- Skeleton of a robot's forearm: carries the finger and wrist drives, and the hand.
- Datum: wrist pin (y axis, 4 mm); heights upward, x toward the back of the hand.
- Top: flat face of a band at 159.5, six M4 holes on a 30 mm circle. One, at x = 15, y = 0, already holds a screw with a 7 mm head. A cable plug passes a 17 mm hole on the axis.
- Six finger motors, 16 x 50 mm, front faces at x = 18: heights 140.5 and 123.5, y = −17, 0, 17.
- Two wrist servos, 34 x 52 mm, same plane: heights 95.5 and 59.5, each sliding up 1.5 mm to tension its cords.
- Wrist cross: 9 mm wide, on the pin.
- Cord guides: 4 mm pin at x = 20.2, height 35.5, with two sheaves; 6 mm bar at x = 0, height 27, with one. Sheaves are 13.6 mm across, and take up 13.8 mm along pin or bar.
- Two cord conduits start at x = 26.2, y = ±12, height 74.5.
- Tendon block: foot at x = 21, two M2.5 screws at y = ±8.5, height 115.5.
- Hand board: on 2 mm spacers at y = −28.5, two M2.5 screws at x = 15, heights 148 and 116.
- Cover: inner radius 42 at height 100, 32.8 at height 20.
- Load: 3 kg, 85 mm below the pin.
- 200 a year.

All eight drives have their faces in one plane, so one wall can carry them. I make that wall the web of a channel, 3 mm thick and 11 mm deep over its ribs, which keeps it stiff and light.

Three motors at 17 mm pitch take 50 mm, and the channel is 51 mm wide inside. Lower down it closes in to 35 mm for the 34 mm servos, following the cover. The servos' holes are slots, so each can slide 1.5 mm to tighten its cords.

The web lies 18 to 21 mm off the axis but the wrist pin is on it, so the lower end is cranked back into a fork. Its gap is 9.1 mm at the wrist cross and opens to 14 mm above, where the sheaves and cords run. Outside the web it widens further, from 14 mm at height 42 to 16 mm at the cheeks' top, which leaves the cheeks 2 mm thick there. The two bending cords come down from the drum at a slant, and at height 46.5 their outer sides stand 7.06 mm off the middle, so they would rub on straight cheeks, 7 mm off. The slanted ones clear them by 0.9 mm at the top and 0.5 mm at height 42.

Five M4 screws hold the 6 mm foot. The sixth position is a pocket over the screw head already there, which sets the angle. Small lugs seat the two conduits.

With this many features in thin walls, I mill it from 7075-T6: web and outline from outside, the channel from inside, then foot and fork.

CAD program (CadQuery, mm):

```python
"""Forearm spine. A channel round six finger motors and two wrist servos. It ends in the wrist's fork, which is cranked back to the forearm's axis.
The origin is on the elbow axis, 291 mm above the wrist pin; z points up."""

import math
import cadquery as cq

SIDES = (1, -1)
CLEARANCE = {2: 2.4, 2.5: 2.9, 4: 4.5}
HEAD = {4: (7, 3)}  # ISO 4762: head, key
FLUSH_HEAD = 2.24  # a countersunk head, in thread diameters
PRESS = 0.02  # interference of a pressed seat
FAR = 400  # reach of a cut that goes right through
FOREARM = 291
PILOT = 1.5  # a link's recess for the output
OUTPUT_PCD = 30
SERVO_D = 34
SERVO_OUT = 20
SERVO_PCD = 28
MOTOR_PCD = 12
PRONATION_Z = -128.5
BAND_FLOOR = 4.5
SPINE_Z = PRONATION_Z + PILOT - BAND_FLOOR
SPINE_FOOT = 6
SPINE_WAY = 17
SPINE_X, SPINE_HALF, SPINE_T, RIB_X = 21, 28.5, 3, 10  # a channel: the web's outer face, half width, walls, the ribs' edge
DRIVE_X = SPINE_X - SPINE_T  # the drives lie across the forearm, and are screwed to the web
MOTOR_PITCH, MOTOR_ROWS, SERVO_ROWS, SERVO_SLIDE = 17, (-150.5, -167.5), (-195.5, -231.5), 1.5  # each servo slides up in slots to tension its cords
FINGER_MOTORS = [(k * MOTOR_PITCH, z) for z in MOTOR_ROWS for k in (-1, 0, 1)]
SERVO_ROOM, SPINE_WAIST = SERVO_D / 2 + 0.5, (-177, -188)  # half the room between the ribs, and where they close in to it
STEM_HALF, FORK_GAP, EYE_R, WRIST_PIN = 10, 9.1, 6, 4
LUG_X, EAR_TOP, STEM_TOP = 29, 46.5, 42  # the fork's cheeks: to x, and heights over the wrist
FORK_FLARE = ((FORK_GAP / 2, 11, 20), (7, 18, 20), (7, 46, 4.2))  # y, height over the wrist: the bending cords run between the cheeks
EAR_FLARE = ((7, 27), (7, 42), (8, EAR_TOP))  # the same outside the web, where the cords come down from the drum at a slant
GUIDE_AT = (20.2, 35.5)
BAR_RISE = 27
BAR_D = 6
LUG_Y, LUG_W, LUG_Z = 12, 5, (-216.5, -210.5)  # the lugs in which the tilting conduits begin
WRIST_CORD_D = 1.2
WRIST_CONDUIT_D = 2.6
DRUM_CORD = 8.2
BLOCK_FOOT = (-178.5, -172.5)
SEAT_DEPTH = 3
BLOCK_SCREW = 2.5
HAND_POSTS = ((-27, 13), (5, 13))
HAND_BOARD_AT = (2, -170)  # x, z: beside the motors, on one rib
HAND_BOARD_SCREW = 2.5


def outline(workplane, points):
    """A closed outline through corners (a, b) or (a, b, radius)."""
    corners = [cq.Vector(p[0], p[1]) for p in points]
    for k, point in enumerate(points):
        corner, radius = corners[k], point[2] if len(point) > 2 else 0
        start = corner
        if radius:
            back = (corners[k - 1] - corner).normalized()
            on = (corners[(k + 1) % len(points)] - corner).normalized()
            half = back.getAngle(on) / 2
            leg = radius / math.tan(half)
            start, end = corner + back * leg, corner + on * leg
            middle = corner + (back + on).normalized() * (radius / math.sin(half) - radius)
        workplane = workplane.lineTo(start.x, start.y) if k else workplane.moveTo(start.x, start.y)
        if radius:
            workplane = workplane.threePointArc((middle.x, middle.y), (end.x, end.y))
    return workplane.close()


def both(half):
    """Corners of a symmetric outline from those of its right half."""
    return [*half, *((-p[0], *p[1:]) for p in reversed(half))]


def over(corners):
    """Corners given by their height over the wrist."""
    return [(a, h - FOREARM, *rest) for a, h, *rest in corners]


def across(x):
    """The workplane (y, z) across x."""
    return cq.Workplane("YZ", origin=(x, 0, 0))


def level(z):
    """The workplane (x, y) at a height."""
    return cq.Workplane("XY", origin=(0, 0, z))


foot, (wide, narrow), lower = SPINE_Z - SPINE_FOOT, SPINE_WAIST, SERVO_ROWS[1]
rib = SERVO_ROOM + SPINE_T
cheek = [(-EYE_R, -EYE_R, EYE_R - 0.2), (EYE_R, -EYE_R, EYE_R - 0.2), (EYE_R, 20, 8), (SPINE_X, 30, 6), (LUG_X, 38, 3), (LUG_X, EAR_TOP), (DRIVE_X, EAR_TOP), (DRIVE_X, STEM_TOP), (-EYE_R, STEM_TOP)]

# channel, fork, foot and lugs
spine = outline(across(RIB_X), both([
    (SPINE_HALF, foot), (SPINE_HALF, wide - 1, 9), (rib, narrow - 1, 9),
    (rib, lower - 10, 10), (STEM_HALF, lower - 17.5, 4.2), (STEM_HALF, lower - 24),
])).extrude(SPINE_X - RIB_X)
spine = spine.union(outline(cq.Workplane("XZ"), over(cheek)).extrude(STEM_HALF, both=True))
spine = spine.union(outline(level(foot), [
    (SPINE_X, -SPINE_HALF), (SPINE_X, SPINE_HALF), (-SPINE_X, SPINE_HALF, 14), (-SPINE_X, -SPINE_HALF, 14),
]).extrude(SPINE_FOOT))
spine = spine.union(
    level(LUG_Z[0])
    .pushPoints([((SPINE_X + LUG_X) / 2, s * LUG_Y) for s in SIDES])
    .rect(LUG_X - SPINE_X, LUG_W)
    .extrude(LUG_Z[1] - LUG_Z[0])
)

# room for the drives, and for the cords between the cheeks
spine = spine.cut(outline(across(RIB_X), both([
    (SPINE_HALF - SPINE_T, foot, 6.2), (SPINE_HALF - SPINE_T, wide, 6.2),
    (SERVO_ROOM, narrow, 6.2), (SERVO_ROOM, lower - SERVO_ROOM, SERVO_ROOM - 0.1),
])).extrude(DRIVE_X - RIB_X))
spine = spine.cut(outline(across(0), both(over([(FORK_GAP / 2, -2 * EYE_R), *FORK_FLARE]))).extrude(FAR, both=True))
spine = spine.cut(outline(across(SPINE_X), both(over(EAR_FLARE))).extrude(LUG_X - SPINE_X))

# wrist pin, guide and bar
for x, h, d in ((0, 0, WRIST_PIN), (*GUIDE_AT, WRIST_PIN), (0, BAR_RISE, BAR_D)):
    spine = spine.cut(cq.Workplane("XZ").center(x, h - FOREARM).circle((d - PRESS) / 2).extrude(STEM_HALF, both=True))

# Five of the output's six screws; each lies outside the spine's channel, so a straight driver reaches it.
spine = spine.cut(level(foot).polarArray(OUTPUT_PCD / 2, 60, 240, 5).circle(CLEARANCE[4] / 2).extrude(SPINE_FOOT))
# The sixth goes in before the spine: it holds the band, and its head clocks the spine.
spine = spine.cut(level(SPINE_Z).center(OUTPUT_PCD / 2, 0).circle((HEAD[4][0] + 0.2) / 2).extrude(-4.5))
spine = spine.cut(level(foot).circle(SPINE_WAY / 2).extrude(SPINE_FOOT))

# finger motors
reach = MOTOR_PCD / 2 * math.sqrt(0.5)
motor_screws = [(y + s * reach, z - s * reach) for y, z in FINGER_MOTORS for s in SIDES]
spine = spine.cut(across(DRIVE_X).pushPoints(FINGER_MOTORS).circle(6.5 / 2).extrude(SPINE_T))
spine = (
    spine.copyWorkplane(across(SPINE_X))
    .pushPoints(motor_screws)
    .cskHole(CLEARANCE[2], 2 * FLUSH_HEAD, 90, depth=SPINE_T + 1)
)

# wrist servos
reach = SERVO_PCD / 2 * math.sqrt(0.5)
servos = [(0, z + SERVO_SLIDE / 2) for z in SERVO_ROWS]
servo_screws = [(y + i * reach, z + k * reach) for y, z in servos for i in SIDES for k in SIDES]
for places, width in ((servos, SERVO_OUT + 1), (servo_screws, CLEARANCE[2.5])):
    spine = spine.cut(across(DRIVE_X).pushPoints(places).slot2D(width + SERVO_SLIDE, width, 90).extrude(SPINE_T))

# Where the two tilting conduits begin in the spine's lugs
tilt_seats = [(DRIVE_X + DRUM_CORD, s * LUG_Y) for s in SIDES]
for d, depth in ((WRIST_CONDUIT_D + 0.1, SEAT_DEPTH), (WRIST_CORD_D + 0.3, LUG_Z[1] - LUG_Z[0])):
    spine = spine.cut(level(LUG_Z[0]).pushPoints(tilt_seats).circle(d / 2).extrude(depth))

# threads for the block and the hand's board
block_screws = [(s * MOTOR_PITCH / 2, sum(BLOCK_FOOT) / 2) for s in SIDES]
spine = spine.cut(across(DRIVE_X).pushPoints(block_screws).circle(BLOCK_SCREW / 2).extrude(SPINE_T))
board_screws = [(HAND_BOARD_AT[0] + b, HAND_BOARD_AT[1] - a) for a, b in HAND_POSTS]
spine = spine.cut(
    cq.Workplane("XZ", origin=(0, -SPINE_HALF, 0))
    .pushPoints(board_screws)
    .circle(HAND_BOARD_SCREW / 2)
    .extrude(-2 * SPINE_T)
)

result = spine
```
